- Where it sits: in the board compartment of a pipe crawler, between turning gears and the boards and their leads. x forward, y left, z up from the floor.
- Compartment: x -41.5 to 82.5, side wall at y 21, corner radius 5.5, floor at z 59.5.
- Openings to cover: gear slots from y 11.5 outward through floor and side wall, up to z 72.5, at x -72 to -8 and 8 to 72. The rear slot also runs through the compartment's rear end wall.
- Leads: they pass through both end walls, which are open below z 65; the floor ends there at x -38 and 80. Behind the rear end wall a clip at x -57 to -50 holds them within 14.5 mm of the middle.
- Gears: inner face at y 18.5, top at z 71.
- Lower board: edge at y 16.5, underside z 61. Upper board: edge at y 19, underside z 74.6.
- Screws are sunk in the floor; their counterbores reach y 10.5.
- The opposite side needs one too, and one pattern should serve both.
- Dry nitrogen, no load but a stray lead. 400 a year.

There are 2 mm between the lower board's edge and the gear's face, and the shield has to stand in it. A 1 mm wall from y 17 to 18 leaves 0.5 mm on each side.

From the wall's bottom a 1 mm foot runs inward to y 11.2. It just laps the slot's edge and stops short of the screw heads, and it passes 0.5 mm under the lower board. From the top a lip runs outward to the side wall, over the slot's upper edge at z 72.5, with 1.1 mm left under the upper board. In the rear end wall the slot stays open from y 11.5 to the shield's wall at y 17: there only the clip keeps the leads off the gear, 4 mm from its face, and it ends 8.5 mm behind the wall. That is a miss. The shield must get a 1 mm wall across its end, from y 17 in to 11.2 above z 65 and in to 14.5 below, where the leads pass; with one at both ends it still fits either side.

The shield runs the whole length of the compartment with 0.2 mm of gap. It rests on solid floor between the slots and at one end, and turned end for end it fits the other side. Thin, long and stepped, at 400 a year and with no load, it suits printed PA12 with no tool. Silicone holds it.

The part in CadQuery (millimetres):

```python
"""Gear shield."""

import cadquery as cq

BAY_R = 5.5
WEB_TOP = 59.5
LANE_TOP = 72.5
SHIELD_T, SHIELD_Y, SHIELD_FOOT_Y, SHIELD_GAP = 1, 17, 11.2, 0.2  # thickness, inner face of the wall, inner edge of the foot, gap to the compartment's walls
HATCH_X, HATCH_W = (-41.5, 82.5), 21  # the compartment's ends, and half its width

outline = (
    cq.Workplane("XY", origin=(sum(HATCH_X) / 2, 0, WEB_TOP))
    .rect(HATCH_X[1] - HATCH_X[0] - 2 * SHIELD_GAP, 2 * (HATCH_W - SHIELD_GAP))
    .extrude(LANE_TOP + SHIELD_T - WEB_TOP)
    .edges("|Z")
    .fillet(BAY_R - SHIELD_GAP)
)

# foot, wall and top lip in one section, trimmed to the outline
shield = (
    cq.Workplane("YZ", origin=(HATCH_X[0], 0, 0))
    .polyline([
        (SHIELD_FOOT_Y, WEB_TOP),
        (SHIELD_Y + SHIELD_T, WEB_TOP),
        (SHIELD_Y + SHIELD_T, LANE_TOP),
        (HATCH_W, LANE_TOP),
        (HATCH_W, LANE_TOP + SHIELD_T),
        (SHIELD_Y, LANE_TOP + SHIELD_T),
        (SHIELD_Y, WEB_TOP + SHIELD_T),
        (SHIELD_FOOT_Y, WEB_TOP + SHIELD_T),
    ])
    .close()
    .extrude(HATCH_X[1] - HATCH_X[0])
    .intersect(outline)
)

result = shield
```
